Outer side wall of a tracked robot's hull, 94 mm high between deck and floor; wet and muddy. Positions in mm from its centre, x along, y up.

- Wheel bearing 20×37×9 at (−250, 0), fitted from inside; 1.4 kN.
- Sliding bearing block: boss 44 at (250, 0), ±1.5 in x; M5 clamps at (199, ±36).
- Two sliding drive housings: tails 46 at (±156.7, −13), ±2 in x; M5 at (±135.7, 16) and (±135.7, −42); 800 N each.
- Cross-walls: M5 at (±186, ±38), 4 mm dowels at (±186, 22).
- Battery 78×60 at (72, 0), inserted from outside into a 1.5 mm tray; door screws M4 at (15, −37), (126, 39).
- Three hot circuit boards 44×78 at x −104, −58, −12; M3 at ±18, ±35.
- Deck, floor: M3 at x ±50, ±150, 4.5 from the inner face; floor also 0, ±100, ±165.
- 40 a year.

The wall has to hold a bearing, guide three sliding parts and cool three boards. One milled 6061 plate does all of this without joints that could leak.

It is 10 mm thick: the 9 mm bearing seat then leaves a 1 mm lip as its stop. Slots 46 and 44 mm high guide the drive housings and the bearing block over their travel.

Behind the boards a pocket 4 mm deep takes the thermal pads. Outside, 14 grooves 2.5 mm deep add cooling surface and run out at the top edge. 3.5 mm of metal remains between.

The battery window is 78.6 × 60.6 mm, with a 2.5 mm chamfer as a funnel and a 3 mm rebate inside for the tray's mouth. One dowel has a round hole and the other a slot, so that an error over their 372 mm spacing doesn't bind. Windows near the ends and two 7 mm pockets save mass.

The model, in CadQuery:

```python
"""Side panel."""

import math
import cadquery as cq

PIVOT_X = 250
PULLEY_Y = -13
TAKE_UP, BELT_TAKE_UP = 1.5, 2  # travel each way: of the bearing block, and of the drive housings
LARGE_OUTSIDE, LARGE_WIDTH = 37, 9
PITCH = {3: 0.5, 4: 0.7, 5: 0.8}
CLEAR = {3: 3.4, 4: 4.5, 5: 5.5}
DOWEL = 4
LEAD_IN, SLIP, PRESS, REAMING = 0.5, 0.03, 0.02, 0.2
LARGE_SEAT = LARGE_OUTSIDE - PRESS
HULL_X, HULL_Y = 190, 47
PANEL_W, PANEL_T, PANEL_EAR_X, PANEL_EAR_R = 133, 10, 218, 28
FINS, FIN_X, FIN_PITCH, FIN_GAP, FIN_DEPTH, FIN_END_Y = 14, -121, 9.4, 5, 2.5, -30
BULKHEAD_T = 8
BULKHEAD_X = HULL_X - BULKHEAD_T / 2
INNER_W, INNER_T = 24, 6
COVER_SCREW_X = (-150, -50, 50, 150)
COVER_SCREW_W = (INNER_W + INNER_T / 2, 137.5)
PANEL_SCREW_Y = 38
PANEL_DOWEL_Y = 22
STRIP_SCREW_X = (-165, -100, 0, 100, 165)
CORNER_R = 6.5  # inside corners of milled pockets
BLOCK_BOSS = 44
BLOCK_SCREW = (-51, 36)
BATTERY_X = 72
BATTERY = (78, 60, 104)
BATTERY_R = 4
BATTERY_PLAY = 0.6
FUNNEL, REBATE, REBATE_R, WINDOW_R = 2.5, 3, 2.5, 4.5
DOOR_T = 4
THUMB_SCREWS = [(15, -37), (126, 39)]
THUMB_NECK = 8
TRAY_T = 1.5
TRAY_PLAY = 0.3
HUB_D = 32
BELT_PITCH, BELT_TEETH, DRIVE_TEETH, PIVOT_TEETH = 8, 58, 23, 44
DRIVE_PITCH_R, PIVOT_PITCH_R = (BELT_PITCH * teeth / math.tau for teeth in (DRIVE_TEETH, PIVOT_TEETH))
BELT_SPARE = (BELT_PITCH * BELT_TEETH - math.pi * (DRIVE_PITCH_R + PIVOT_PITCH_R)) / 4
BELT_CENTRES = BELT_SPARE + math.sqrt(BELT_SPARE**2 - (PIVOT_PITCH_R - DRIVE_PITCH_R) ** 2 / 2)
PULLEY_X = round(PIVOT_X - math.sqrt(BELT_CENTRES**2 - PULLEY_Y**2), 2)
BOSS_SCREW = (-21, 29)
BOSS_TAIL = 46
DRIVER, DRIVER_X, DRIVER_HOLES = (44, 78), (-104, -58, -12), (18, 35)
DRIVER_POCKET_Y = 31
DRIVER_POCKET_DEPTH = 4
DRIVER_BAY, DRIVER_BAY_DEPTH = (29, 87), 1.5  # a board touches the panel only at its corners, which have no copper
UP = (0, 0, 1)
DOWN = (0, 0, -1)


class Holes:
    """Like holes that open on faces which look along normal. kind: drill, ream, bore or tap; depth is that of the full size."""

    def __init__(self, name, kind, d, depth, normal, points, through=False, sink=0):
        self.name = name
        self.d = d
        self.depth = depth
        self.normal = normal
        self.points = points
        self.sink = sink
        pitch = PITCH[d] if kind == "tap" else 0
        self.core = round(d - REAMING, 1) if kind == "ream" else d - pitch
        self.core_depth = depth + (0 if through else 1 if kind == "ream" else 2 * pitch)


def seat(name, d, depth, normal, points, through=False):
    return Holes(name, "bore", d, depth, normal, points, through, d + 2 * LEAD_IN)


def cut_holes(body, sets):
    for holes in sets.values():
        inward = cq.Vector(*holes.normal) * -1
        for point in holes.points:
            mouth = cq.Workplane(cq.Plane(origin=point, normal=inward))
            body = body.cut(mouth.circle(holes.d / 2).extrude(holes.depth))
            if holes.core_depth > holes.depth:
                body = body.cut(mouth.circle(holes.core / 2).extrude(holes.core_depth))
            if holes.sink:
                cone = cq.Solid.makeCone(
                    holes.sink / 2, holes.d / 2, (holes.sink - holes.d) / 2, cq.Vector(*point), inward
                )
                body = body.cut(cq.Workplane(obj=cone))
    return body


def table(*sets):
    return {holes.name: holes for holes in sets}


def at(z, points):
    return [(x, y, z) for x, y in points]


def corners(x, y, centre=(0, 0)):
    return [(centre[0] + i * x, centre[1] + j * y) for i in (-1, 1) for j in (-1, 1)]


def cut_pockets(body, boxes, depth, corner=CORNER_R):
    """Rounded pockets (x0, x1, y0, y1) from the inner face upward."""
    for x0, x1, y0, y1 in boxes:
        pocket = (
            cq.Workplane("XY")
            .box(x1 - x0, y1 - y0, depth, centered=(True, True, False))
            .edges("|Z")
            .fillet(corner)
            .translate(((x0 + x1) / 2, (y0 + y1) / 2, 0))
        )
        body = body.cut(pocket)
    return body


def cut_slots(body, points, width, travel, depth):
    """Slots along x that let a pin of that width go so far each way, from the inner face upward."""
    return body.cut(cq.Workplane("XY").pushPoints(points).slot2D(2 * travel + width, width).extrude(depth))


def around(centre, size, gap=0):
    return (centre[0] - size[0] / 2 - gap, centre[0] + size[0] / 2 + gap, centre[1] - size[1] / 2 - gap, centre[1] + size[1] / 2 + gap)


DRIVEN, IDLER = (-PIVOT_X, 0), (PIVOT_X, 0)
PULLEYS = [(-PULLEY_X, PULLEY_Y), (PULLEY_X, PULLEY_Y)]
BOSS_SCREWS = corners(PULLEY_X + BOSS_SCREW[0], BOSS_SCREW[1], (0, PULLEY_Y))
BLOCK_SCREWS = [(BLOCK_SCREW[0], j * BLOCK_SCREW[1]) for j in (-1, 1)]
BLOCK_SLOTS = [(PIVOT_X + x, y) for x, y in BLOCK_SCREWS]
DRIVER_SCREWS = [p for x in DRIVER_X for p in corners(*DRIVER_HOLES, (x, 0))]
FIN_XS = [FIN_X + k * FIN_PITCH for k in range(FINS)]


def cover_threads(z):
    rows = (("deck screws", 1, COVER_SCREW_X), ("floor screws", -1, COVER_SCREW_X), ("strip screws", -1, STRIP_SCREW_X))
    return [Holes(name, "tap", 3, 6, (0, way, 0), [(x, way * HULL_Y, z) for x in xs]) for name, way, xs in rows]


DOWEL_DEPTH, DOWEL_SLOT = 7, ((BULKHEAD_X, PANEL_DOWEL_Y), DOWEL + SLIP, 1)  # place, width, play each way
PANEL_HOLES = table(
    seat("axle bearing", LARGE_SEAT, LARGE_WIDTH, DOWN, [(*DRIVEN, 0)]),
    Holes("hub passage", "bore", HUB_D, PANEL_T, DOWN, [(*DRIVEN, 0)], True),
    Holes("dowel", "ream", DOWEL + PRESS, DOWEL_DEPTH, DOWN, [(-BULKHEAD_X, PANEL_DOWEL_Y, 0)]),
    Holes("driver screws", "tap", 3, 5.3, DOWN, at(0, DRIVER_SCREWS)),
    Holes("boss screws", "tap", 5, PANEL_T, UP, at(PANEL_T, BOSS_SCREWS), True),
    Holes("panel screws", "drill", 5.8, PANEL_T, UP, at(PANEL_T, corners(BULKHEAD_X, PANEL_SCREW_Y)), True),
    Holes("thumb screws", "tap", 4, PANEL_T, UP, at(PANEL_T, THUMB_SCREWS), True),
    Holes("thumb screw mouths", "drill", 5, THUMB_NECK - DOOR_T, UP, at(PANEL_T, THUMB_SCREWS)),
    *cover_threads(COVER_SCREW_W[1] - PANEL_W),
)
WINDOW = around((BATTERY_X, BATTERY_PLAY / 2), BATTERY[:2], BATTERY_PLAY / 2)
WINDOW_REBATE = around((BATTERY_X, BATTERY_PLAY / 2), BATTERY[:2], BATTERY_PLAY / 2 + TRAY_T + TRAY_PLAY)
DRIVER_POCKET = (DRIVER_X[0] - DRIVER[0] / 2, WINDOW_REBATE[0] - 5, -DRIVER_POCKET_Y, DRIVER_POCKET_Y)
DRIVER_BAYS = [around((x, 0), DRIVER_BAY) for x in DRIVER_X]
EAR_WINDOWS = [(-226, -HULL_X - 4, -33, 33), (HULL_X + 4, 222, -29, 29)]
PANEL_POCKETS, PANEL_POCKET_DEPTH = [(-179, -142, 14, 37), (142, 179, 14, 37)], 7

reach = math.hypot(PIVOT_X - PANEL_EAR_X, HULL_Y)
angle = math.atan2(HULL_Y, PANEL_EAR_X - PIVOT_X) - math.acos(PANEL_EAR_R / reach)
x, y = PIVOT_X + PANEL_EAR_R * math.cos(angle), PANEL_EAR_R * math.sin(angle)
panel = (
    cq.Workplane("XY")
    .moveTo(-PANEL_EAR_X, HULL_Y)
    .lineTo(PANEL_EAR_X, HULL_Y)
    .lineTo(x, y)
    .threePointArc((PIVOT_X + PANEL_EAR_R, 0), (x, -y))
    .lineTo(PANEL_EAR_X, -HULL_Y)
    .lineTo(-PANEL_EAR_X, -HULL_Y)
    .lineTo(-x, -y)
    .threePointArc((-PIVOT_X - PANEL_EAR_R, 0), (-x, y))
    .close()
    .extrude(PANEL_T)
)
panel = cut_pockets(panel, [WINDOW], PANEL_T, BATTERY_R)
top = panel.faces(">Z")
panel = top.newObject(top.val().innerWires()).edges().chamfer(FUNNEL)
panel = cut_pockets(panel, [WINDOW_REBATE], REBATE, REBATE_R)
panel = cut_pockets(panel, [DRIVER_POCKET], DRIVER_POCKET_DEPTH)
panel = cut_pockets(panel, DRIVER_BAYS, DRIVER_BAY_DEPTH, WINDOW_R)
panel = cut_pockets(panel, PANEL_POCKETS, PANEL_POCKET_DEPTH)
panel = cut_pockets(panel, EAR_WINDOWS, PANEL_T)
panel = cut_slots(panel, PULLEYS, BOSS_TAIL, BELT_TAKE_UP, PANEL_T)
panel = cut_slots(panel, [IDLER], BLOCK_BOSS, TAKE_UP, PANEL_T)
panel = cut_slots(panel, BLOCK_SLOTS, CLEAR[5], TAKE_UP, PANEL_T)
panel = cut_slots(panel, [DOWEL_SLOT[0]], *DOWEL_SLOT[1:], DOWEL_DEPTH)
fin_gaps = (
    cq.Workplane("XY")
    .workplane(offset=PANEL_T)
    .pushPoints([(fin_x, HULL_Y) for fin_x in FIN_XS])
    .slot2D(2 * (HULL_Y - FIN_END_Y) + FIN_GAP, FIN_GAP, 90)
    .extrude(-FIN_DEPTH)
)
panel = panel.cut(fin_gaps)
panel = cut_holes(panel, PANEL_HOLES)

result = panel
```
